A clear acrylic block, 24 mm wide, holds mercury at up to 1.2 bar, and this terminal, needed 400 times a year, brings the mercury's potential out to a cable plug. Inward from the block's side face, the hole for it has a recess of 6.4 mm, 0.8 deep, for an O-ring of 4.2 × 1, then an M4 thread, and then a 3.05 mm bore that crosses the mercury between 5.3 and 18.7 mm and ends blind at 22; outside, the plug takes a 2 mm pin 5 mm long, its face stands 8 mm off the block and its cable leaves sideways at 16. Pulling the plug on and off loads the terminal with about 10 N in any direction, and acrylic cracks easily where it is stressed.

Mercury dissolves or wets most contact metals, brass and gold among them, so the pin is stainless steel, turned from 303 bar in one piece from plug to mercury.

The sideways pull matters most. Held in the near wall alone, the pin would pry at 5 mm of acrylic. I let it cross the mercury, 3 mm thick, and end at 21.5 in the far wall, which steadies it. Then 10 N at the plug's cable put about 22 N on the thread's 3.8 mm in the near wall: 22 / (4 × 3.8) = 1.4 MPa. The M4 thread takes the pull along the axis.

An 8 mm collar lies on the block and closes the O-ring's recess; the ring is squeezed by 20%, and the collar stops the screw from squeezing it further. Two flats, 7 mm apart, take a spanner.

Outside, a 2.5 mm stem ends in a shoulder at 8 mm for the plug's face, and the last 5 mm are the 2 mm pin.

The model, in CadQuery:

```python
"""Contact pin. z = 0 lies on the body. Its end takes a 2 mm plug; its thread takes the pull, and its collar closes the O-ring's seat."""

import cadquery as cq

CONTACT_D = 2
CONTACT_OUT, CONTACT_PLUG, CONTACT_ROOT, CONTACT_COLLAR, CONTACT_FLATS = 13, 5, 2.5, (8, 2), 7
CONTACT_THREAD = (-1.5, -7)
CONTACT_PILOT = 3
CONTACT_DEEP = 22

(collar, high), (start, end), root, pilot = CONTACT_COLLAR, CONTACT_THREAD, CONTACT_ROOT / 2, CONTACT_PILOT / 2
shoulder, tip = CONTACT_OUT - CONTACT_PLUG, 0.5 - CONTACT_DEEP

pin = (
    cq.Workplane("XZ")
    .polyline([
        (0, CONTACT_OUT),
        (CONTACT_D / 2 - 0.3, CONTACT_OUT),
        (CONTACT_D / 2, CONTACT_OUT - 0.3),
        (CONTACT_D / 2, shoulder),
        (root, shoulder),
        (root, high + 0.5),
        (root + 0.5, high),
        (collar / 2 - 0.3, high),
        (collar / 2, high - 0.3),
        (collar / 2, 0),
        (pilot, 0),
        (pilot, start),
        (2, start),
        (2, end + 0.5),
        (pilot, end),
        (pilot, tip + 0.4),
        (pilot - 0.4, tip),
        (0, tip),
    ])
    .close()
    .revolve(360, (0, 0), (0, 1))
)

flats = (
    cq.Workplane("XY")
    .pushPoints([(CONTACT_FLATS / 2 + 1, 0), (-CONTACT_FLATS / 2 - 1, 0)])
    .rect(2, collar)
    .extrude(high)
)

result = pin.cut(flats)
```
